- Holds two inductive switches over a gantry beam, so that they ride with the carriage and sense a steel dog on the beam.
- Mounts on the top edge of the carriage's upright plate, which is 20 mm thick and has two M6 threads 40 mm apart, mid-edge.
- Switches: M12 x 1 bodies 58 mm long, upright, with 17 mm lock nuts. They stand 30 mm apart, 15 mm either side of the threads' middle, 70 mm behind the plate's rear face. Their tips hang 19 mm below the plate's top edge and are set by turning.
- Room: another plate rises flush with the front face. A cable tray starts 87 mm behind the rear face. A grease distributor stands 34 mm to the right of the middle.
- Accelerates at 2 m/s². Yearly need 100.

The switches weigh little, so the surroundings set the outline. A flat bar 64 mm wide stays 2 mm short of the distributor. Its 102 mm length starts 1 mm behind the plate in front and ends 4 mm before the cable tray.

It is 12 mm thick, which gives each switch twelve turns of M12 x 1 thread. The switch screws through until its gap is right, then one nut locks it, so there is no separate clamp. At 30 mm apart, the 17 mm nuts leave room for a spanner. Behind the switches 7 mm of metal remains.

Two counterbored M6 screws reach 11 mm into the plate's edge.

I choose aluminium 6061 because it cuts fast and the load asks for nothing stronger. It is milled square, drilled and tapped.

The part in build123d (millimetres):

```python
"""Switch bar. It lies on the plate's top edge at z = 0, with x = 0 midway between the two threads; y points to the rear, and y = 0 lies 50 behind the plate's rear face."""

from build123d import *

CLEAR = {4: 4.5, 5: 5.5, 6: 6.6, 8: 9, 10: 11}
CBORE = {4: 8, 5: 10, 6: 11, 8: 14.5, 10: 18}
SINK = {4: 5, 5: 6, 6: 7, 8: 9, 10: 11}


def row(middle, pitch, count):
    return [middle + (k - (count - 1) / 2) * pitch for k in range(count)]


X_GUIDE = dict(w=23, h=22, pitch=60, block_w=48, block_h=40, steel=58, square=35, thread=6, deep=8, gap=5.5)
RAIL_PAD_T = 10
X_STOP_L = 64
X_STOP_X = (105, 1884)
BUFFER_H = 18
DOG_L = 45
X_DOG = (445, 20)
PLATE_T = 20
SLIDE_Y = -RAIL_PAD_T - X_GUIDE["block_h"]  # SLIDE_Y and BACK_Y: rear faces of the plate that carries the bar, and of the plate in front of it
BACK_Y = SLIDE_Y - PLATE_T
LUG = (25, 36)
LUG_X = (170.5, 421.5)
X_RANGE = (X_STOP_X[0] + X_STOP_L / 2 + BUFFER_H - LUG_X[0] + LUG[0] / 2, X_STOP_X[1] - X_STOP_L / 2 - BUFFER_H - LUG_X[1] - LUG[0] / 2)
LIMIT_LEAD, HOME_LEAD = 20, 50
SWITCH_D = 12
X_SWITCH_X = [X_DOG[0] + DOG_L / 2 - X_RANGE[0] - lead for lead in (HOME_LEAD, LIMIT_LEAD)]  # home, left limit
SWITCH_BAR_X, SWITCH_BAR, SWITCH_BAR_T = sum(X_SWITCH_X) / 2, (64, 102), 12
SWITCH_BAR_SCREWS = [(x, SLIDE_Y - PLATE_T / 2) for x in row(SWITCH_BAR_X, 40, 2)]
RIGHT = (1, 0, 0)
REAR = (0, 1, 0)
UP = (0, 0, 1)


def facing(at, way, x=None):
    """A place whose z points that way."""
    return Location(Plane(at, x_dir=x or (RIGHT if way[0] == 0 else REAR), z_dir=way))


def on_face(points, z, way=UP):
    return Locations(*[facing((x, y, z), way) for x, y in points])


def counterbored(d, clear=None):
    CounterBoreHole((clear or CLEAR[d]) / 2, CBORE[d] / 2, SINK[d])


def block(x0, x1, y0, y1, z0, z1, mode=Mode.ADD):
    with Locations((x0, y0, z0)):
        Box(x1 - x0, y1 - y0, z1 - z0, align=Align.MIN, mode=mode)


with BuildPart() as bar:
    block(-SWITCH_BAR[0] / 2, SWITCH_BAR[0] / 2, BACK_Y + 1, BACK_Y + 1 + SWITCH_BAR[1], 0, SWITCH_BAR_T)
    with on_face([(x - SWITCH_BAR_X, y) for x, y in SWITCH_BAR_SCREWS], SWITCH_BAR_T):
        counterbored(6)
    with on_face([(x - SWITCH_BAR_X, X_DOG[1]) for x in X_SWITCH_X], SWITCH_BAR_T):
        Hole(SWITCH_D / 2)

result = bar.part
```
